The filter basket of a pool robot needs a frame that carries its panels, floor and handle. Datum: the basket's upright axis; z from the pool floor.

- Panels hook and snap on from outside: two of 192 x 169.4 mm on the ±y sides, two of 108 x 169.4 mm on the ±x sides, all 3 mm thick at the edge. Inner faces at y ±70 and x ±115, middle at z 134. Each has four tongues below, two barbs above and two at each side, 10 mm wide and 1.5 mm thick. The large ones have a notch at the top centre, 10.6 mm wide and 13 mm deep.
- Floor: hinged on 3 mm pins at y 68, z 41; its latch hooks over a nib at y -74.9, z 49.
- Handle: pivots at z 231 on 6 mm pins, inner faces at y ±68.
- A rubber rim stretches over a 210 x 130 mm collar ending at z 239.5.
- Water pushes the panels outward at 3 kPa; lifted full, the basket weighs about 50 N.
- 30,000 a year.

The frame is an open box of moulded PP, which is light and doesn't mind pool water. Each side is mostly window, 178 x 156 mm or 94 x 156 mm, to leave the filter area free.

Water pushes a large panel off its seat with 0.003 x 192 x 169 = 97 N, so the panels are caught all round. Flanges above and below and borders at the sides have slots for the tongues and barbs. The slots above are 42 mm long, so the strip outside each can spring up as a barb passes. A tab at the top centre of each long side locates the large panels.

The wall is 1.8 mm thick at the bottom and 3.4 mm at the top, since the core draws downward. Bosses on the collar carry the handle, about 25 N each. Lugs below hold the floor's pins, and a nib 18 mm wide takes its latch.

Four slides form the windows. The slots in the flanges run upright, so pins in the mould's upper and lower halves form them. Those in a border run sideways, and the slide of the neighbouring side forms them. They lie at the same heights on all sides, so the slides' ways cross at the corners: the slides must be shaped to pass each other there and draw in turn, the ±x pair first.

The model, in CadQuery:

```python
"""Basket frame."""

import math
import cadquery as cq

DRAFT = 0.7
PIN = 3
BASKET = (115, 70)
BASKET_Z = (46, 222)
COLLAR = (105, 65)
COLLAR_Z = 239.5
PANEL_HALF = (96, 54)
PANEL_KEY, TOP_FLANGE = (5, 13), 6  # half width and length of the tab that centres a long panel
CATCH_HALF, CATCH_THICK, SIDE_BARB_Z = 5, 1.5, 30  # the panels' tongues and barbs
BAIL_Z = 231
BAIL_Y = (68, 72.2)
DOOR_HINGE = (68, 41)


def lean(length, draft=DRAFT):
    return abs(length) * math.tan(math.radians(draft))


def rounded(half_u, half_v, r, corners=None):
    """A rectangle with all corners, or the selected ones, rounded."""
    return cq.Sketch().rect(2 * half_u, 2 * half_v).vertices(corners).fillet(r)


def prism(plane, centre, length, half_u, half_v, r, draft=DRAFT, inset=0.0, corners=None):
    """A rounded rectangle extruded along the plane's normal, narrowing by the draft."""
    root, end = (
        rounded(half_u - i, half_v - i, max(r - i, 0.2), corners)
        for i in (inset, inset + lean(length, draft))
    )
    return (
        cq.Workplane(plane, origin=centre)
        .placeSketch(root, end.moved(cq.Location(cq.Vector(0, 0, length))))
        .loft(ruled=True)
    )


PANEL_Z = (BASKET_Z[0] + 3, BASKET_Z[1] - 3)
MIDDLE = sum(PANEL_Z) / 2


def catch_slots(half, wall):
    """In the flanges of a wall that faces +y: slots for a panel's tongues below, and long ones above, whose outer strips spring up over its barbs."""
    (low, top), deep = BASKET_Z, CATCH_THICK + 0.1
    lower = (
        cq.Workplane(origin=(0, wall + deep / 2, low + 1.5))
        .rarray(half / 2, 1, 4, 1)
        .box(2 * CATCH_HALF + 0.6, deep, 3)
    )
    upper = (
        cq.Workplane(origin=(0, wall + deep / 2, top - 1.5))
        .rarray(half, 1, 2, 1)
        .box(42, deep, 3)
    )
    return [lower, upper]


def border_slots(half, wall):
    """Through the borders of that wall, for the panel's side barbs."""
    deep = CATCH_THICK + 0.1
    return (
        cq.Workplane("XZ", origin=(0, wall + deep / 2, MIDDLE))
        .rarray(2 * (half + 1.4), 2 * SIDE_BARB_Z, 2, 2)
        .box(2.2, 2 * CATCH_HALF + 0.6, deep)
    )


BASKET_WALLS = [(turn, PANEL_HALF[k % 2], BASKET[1 - k % 2]) for k, turn in enumerate(range(0, 360, 90))]  # turn from +y, the panel's half width, the wall's distance


def make_basket_frame():
    (a, b), (low, top) = BASKET, BASKET_Z
    hy, hz = DOOR_HINGE
    frame = cq.Workplane(origin=(0, 0, low)).placeSketch(rounded(a, b, 3)).extrude(top - low)
    for z, out in ((low, 3), (top - 3, TOP_FLANGE)):
        frame = frame.union(cq.Workplane(origin=(0, 0, z)).placeSketch(rounded(a + out, b + out, 3)).extrude(3))
    frame = frame.union(prism("XY", (0, 0, top), COLLAR_Z - top, *COLLAR, 5))

    for turn, half, wall in BASKET_WALLS:  # borders of the panels' seats
        borders = (
            cq.Workplane(origin=(0, wall + 1.5, (low + top) / 2))
            .rarray(2 * (half + 1.4), 1, 2, 1)
            .box(2.2, 3, top - low)
        )
        frame = frame.union(borders.rotate((0, 0, 0), (0, 0, 1), turn))

    # the bail's pivots, the tabs of the long panels, and a finger rib at each corner
    pivot = (
        cq.Workplane("XZ", origin=(0, 1 - COLLAR[1], BAIL_Z))
        .circle(6)
        .extrude(BAIL_Y[0] - 0.4 - (COLLAR[1] - 1), taper=DRAFT)
    )
    key_half, key_length = PANEL_KEY
    tab = (
        cq.Workplane("XZ", origin=(0, -b, PANEL_Z[1] + (1 - key_length) / 2))
        .placeSketch(rounded(key_half, (key_length + 1) / 2, key_half - 0.5, "<Y"))
        .extrude(3)
    )
    ribs = (
        cq.Workplane("XZ", origin=(a - 9.5, -b, top))
        .polyline([(5, -8), (5, -10.4), (1.2, -10.4), (1.2, -27), (-1.2, -27), (-1.2, -10.4), (-5, -10.4), (-5, -8)])
        .close()
        .extrude(2.5)
        .mirror("YZ", union=True)
    )
    for feature in (pivot, tab, ribs):
        frame = frame.union(feature).union(feature.mirror("XZ"))

    # the room inside the basket and its collar
    frame = frame.cut(prism("XY", (0, 0, low - 20), top - low + 17, a, b, 3, 0.55, 1.6))
    frame = frame.cut(prism("XY", (0, 0, top - 4), COLLAR_Z - top + 5, *COLLAR, 5, 0.55, 2.3))

    # the door's hinge lugs
    lug_low, lug_top = hz - 4.5, low + 3
    lug = prism("YZ", (a - 1.4, hy, (lug_low + lug_top) / 2), 4.4, 4.5, (lug_top - lug_low) / 2, 4.4, corners="<Y")
    frame = frame.union(lug).union(lug.mirror("YZ"))
    # the nib that the floor's latch catches
    frame = frame.union(cq.Workplane(origin=(0, -b - 3.45, low + 1.5)).box(18, 2.9, 3))

    for turn, half, wall in BASKET_WALLS:
        z0, z1 = PANEL_Z[0] + 7, PANEL_Z[1] - 7
        window = prism("XZ", (0, wall + 0.5, MIDDLE), 5.5, half - 7, (z1 - z0) / 2, 2)
        slots = [*catch_slots(half, wall), border_slots(half, wall)]
        if wall == b:
            # the window leaves a margin of 5 around the tab
            margin_low = PANEL_Z[1] - key_length - 5
            window = window.cut(
                prism("XZ", (0, wall + 0.5, margin_low + 15), 5.5, key_half + 5, 15, key_half + 4.5, -DRAFT)
            )
            slots.append(prism("XZ", (0, wall + 3, PANEL_Z[1] - 6), 2, 1, 4, 0.9))
        for slot in (window, *slots):
            frame = frame.cut(slot.rotate((0, 0, 0), (0, 0, 1), turn), clean=False)

    # holes for the bail and the door's pins
    frame = frame.cut(cq.Workplane("XZ", origin=(0, 0, BAIL_Z)).circle(3).extrude(b + 1, both=True), clean=False)
    frame = frame.cut(cq.Workplane("YZ", origin=(0, hy, hz)).circle(PIN / 2).extrude(a + 4, both=True), clean=False)
    return frame


result = make_basket_frame()
```
